This is the pressure tube of a hydraulic cylinder that balances a robot's arm by pulling. Measure from its rear end. A 60 mm piston on a 36 mm rod works in it, and at full stroke its front face stands at 255 mm. At the rear a cap with an internal M70 x 2 thread reaches 24 mm over the tube and takes the pull; a lock nut, 12 mm wide, sits against it and keeps it from turning. At the front, 316 mm on, a gland with an M64 x 2 thread, 36 mm deep in all, closes the tube and seals in the 60 mm bore. A steel manifold, bored 86.2 mm, is welded round the tube from 229 to 273 mm; its 10 mm galleries meet the tube at 251 mm. Oil on the gland's side reaches 280 bar, and the other side is dry. The yearly number is 2,000.

S355 tube welds well to the manifold and is turned all over. The bore is ground to 60 mm after welding, since the heat would distort it.

The main wall is 7 mm. The weakest place is the relief behind the rear thread, 67 mm across: at full pressure, hoop stress there would be 28 MPa × 60/(2 × 3.5) = 240 MPa, against a yield of 355. The pull of 51 kN runs from thread to thread and adds 73 MPa along the tube. The manifold's weld does not carry it.

At full stroke the piston would cover ports drilled straight in at 251 mm. The two 8 mm ports therefore sit at 266 mm, between the piston and the gland, and a groove round the outside leads the oil to them.

An 86 mm collar fits the manifold and leaves 10 mm of wall under that groove. The front thread is 22 mm long and runs out into the bore on a taper.

The model, in OpenSCAD:

```openscad
/*
Barrel, with its rear end at z = 0.

The places along the axis in BARREL_ENDS, COLLAR, OIL_GROOVE and PORT_AT count from the cylinder's rear pivot, 92 mm behind that end.
*/

$fn = 192;
eps = 0.01;

BORE = 60;
BARREL = 74;
BARREL_ENDS = [92, 408];
BARREL_THREAD = 70;
BARREL_THREAD_LENGTH = 40;
// the groove leads from the ports to the manifold
COLLAR = [86, 264, 372];
OIL_GROOVE = [80, 338, 363];
PORT_AT = 358;
PORT = 8;
PORT_DEPTH = 12;
GLAND_THREAD = 64;

BARREL_LENGTH = BARREL_ENDS[1] - BARREL_ENDS[0];
// grooves: inside diameter, outside diameter, start, end
BARREL_GROOVE = [OIL_GROOVE[0], COLLAR[0], OIL_GROOVE[1] - BARREL_ENDS[0], OIL_GROOVE[2] - BARREL_ENDS[0]];
COLLAR_START = COLLAR[1] - BARREL_ENDS[0];
COLLAR_END = COLLAR[2] - BARREL_ENDS[0];
BARREL_RELIEF = [BARREL_THREAD - 3, BARREL, BARREL_THREAD_LENGTH, BARREL_THREAD_LENGTH + 4];
// corners: diameter, z
BARREL_PROFILE = [
    [BORE, 0],
    [BARREL_THREAD - 3, 0],
    [BARREL_THREAD, 1.5],
    [BARREL_THREAD, BARREL_RELIEF[3]],
    [BARREL, BARREL_RELIEF[3]],
    [BARREL, COLLAR_START - 3],
    [COLLAR[0], COLLAR_START],
    [COLLAR[0], COLLAR_END],
    [BARREL, COLLAR_END + 3],
    [BARREL, BARREL_LENGTH],
    [GLAND_THREAD, BARREL_LENGTH],
    [GLAND_THREAD, BARREL_LENGTH - 22],
    [BORE, BARREL_LENGTH - 26]
];

// The half section of a groove, open to the outside.
module ring(inside, outside, start, end) {
    translate([inside / 2, start])
        square([(outside - inside) / 2 + eps, end - start]);
}

module turned_barrel() {
    rotate_extrude()
        difference() {
            polygon([for (c = BARREL_PROFILE) [c[0] / 2, c[1]]]);
            for (g = [BARREL_GROOVE, BARREL_RELIEF])
                ring(g[0], g[1], g[2], g[3]);
        }
}

// Radial holes from the floor of the oil groove into the bore.
module ports() {
    for (a = [0, 180])
        rotate([0, 0, a])
            translate([OIL_GROOVE[0] / 2 - PORT_DEPTH, 0, PORT_AT - BARREL_ENDS[0]])
                rotate([0, 90, 0])
                    cylinder(d = PORT, h = PORT_DEPTH + eps);
}

difference() {
    turned_barrel();
    ports();
}
```
